Please design the cover that keeps a drone's spinning 24 GHz radar dry and lets it see out, all round and down. We build 20,000 a year.

Datum: the drum's axis at the shoulder of a metal base, measured downward. The shoulder is 142 mm across. Below it the base has a skirt, 137.6 mm across, that narrows by 1 degree a side to 16 mm down. An O-ring on it, centred 12.4 mm down, stands out to 138.6 mm and needs about a fifth of its 2.5 mm cord squeezed. M3 threads face outward at four quarters, 6 mm down.

The radar sweeps a cylinder 111 mm across, down to 110.4 mm. The ground is 161 mm down, and stubble may brush the drum. Sun, spray and washing every day.

The cover must be clear to radar, so no metal and no glass fibre: unfilled ASA, which also stands sunlight. A plain cup moulds without slides.

It is 119 mm deep, 142 mm across at the rim, and narrows by 1 degree a side for release. The inside follows the base's skirt and squeezes the O-ring by about a fifth; a short flare at the mouth lets the ring past the rim unhurt. The floor's inside lies 6.6 mm below the turning radar, and 42 mm of ground clearance remains. A 10 mm outer radius lets stubble slide off.

The four 3.4 mm screw holes are drilled near the rim, above the O-ring. They slide over the ring as the cover goes on. The cover is 137.8 mm wide inside at the holes and the ring 138.6 mm, so the ring swells up to 0.4 mm into each hole, and a sharp inner edge would cut it. These edges are therefore chamfered by 0.5 mm at 45 degrees, with a tool that reaches through the hole, and deburred.

Walls and floor are 2 mm, light and quick to cool. That is close to a quarter wave in ASA at 24 GHz, so it reflects more than a wall of about 3.7 mm would. The loss of range is to be tested.

CAD program (build123d, mm):

```python
"""Radome. z runs up from the ground; the base's shoulder, from which the brief measures downward, is at z = 161."""

import math
from build123d import *

DRAFT = 1.0  # mouldings
RADAR_D = 142
RADAR_FLOOR = 42
RADAR_SEAM = 161
RADOME_SCREW_Z = 155
HOLE_CHAMFER = 0.5  # on the screw holes' inner edges, which slide over the O-ring; deburred


def tan(degrees):
    return math.tan(math.radians(degrees))


def sin(degrees):
    return math.sin(math.radians(degrees))


def cos(degrees):
    return math.cos(math.radians(degrees))


def cut(tools):
    add(tools, mode=Mode.SUBTRACT)


def outline(corners):
    """A face through corners (x, y) or (x, y, radius)."""
    with BuildSketch() as sketch:
        with BuildLine():
            Polyline(*[c[:2] for c in corners], close=True)
        make_face()
        for x, y, radius in (c for c in corners if c[2:] and c[2]):
            fillet(sketch.vertices().sort_by_distance((x, y, 0))[0], radius)
    return sketch.face()


def turned(profile, at=(0, 0), on=Plane.XY, arc=360):
    """A profile of (radius, height) or (radius, height, corner radius), revolved about the plane's normal."""
    with BuildPart() as body:
        revolve(Plane.XZ * outline(profile), Axis.Z, arc)
    return on.location * Pos(*at[:2]) * body.part


def peg(d, z0, z1, at=(0, 0), draft=0, on=Plane.XY):
    """A boss, pin or hole of diameter d at z0, narrowing by the draft toward z1."""
    return turned([(0, z0), (d / 2, z0), (d / 2 - abs(z1 - z0) * tan(draft), z1), (0, z1)], at, on)


def plain(*solids):
    with BuildPart() as piece:
        for solid in solids:
            add(solid)
    return piece.part


def radome_screw(k):
    return Plane((0, 0, RADOME_SCREW_Z), z_dir=(cos(90 * k), sin(90 * k), 0))


def radome_moulding():
    r, taper = RADAR_D / 2, (RADAR_SEAM - RADAR_FLOOR) * tan(DRAFT)
    lead_in = [(r - 2 - 1.5 * tan(DRAFT), RADAR_SEAM - 1.5), (r - 1.5, RADAR_SEAM)]  # for the O-ring
    return plain(turned([(r, RADAR_SEAM), (r - taper, RADAR_FLOOR, 10), (0, RADAR_FLOOR), (0, RADAR_FLOOR + 2), (r - taper - 2, RADAR_FLOOR + 2, 8), *lead_in]))


with BuildPart() as cover:
    add(radome_moulding())
    cut([peg(3.4, 60, 75, on=radome_screw(k)) for k in range(4)])
    inside = RADAR_D / 2 - 2 - (RADAR_SEAM - RADOME_SCREW_Z) * tan(DRAFT)  # the wall's inner radius at the holes
    cut([peg(3.4 + 4 * HOLE_CHAMFER, inside - HOLE_CHAMFER, inside + 3 * HOLE_CHAMFER, draft=45, on=radome_screw(k)) for k in range(4)])

result = cover.part
```
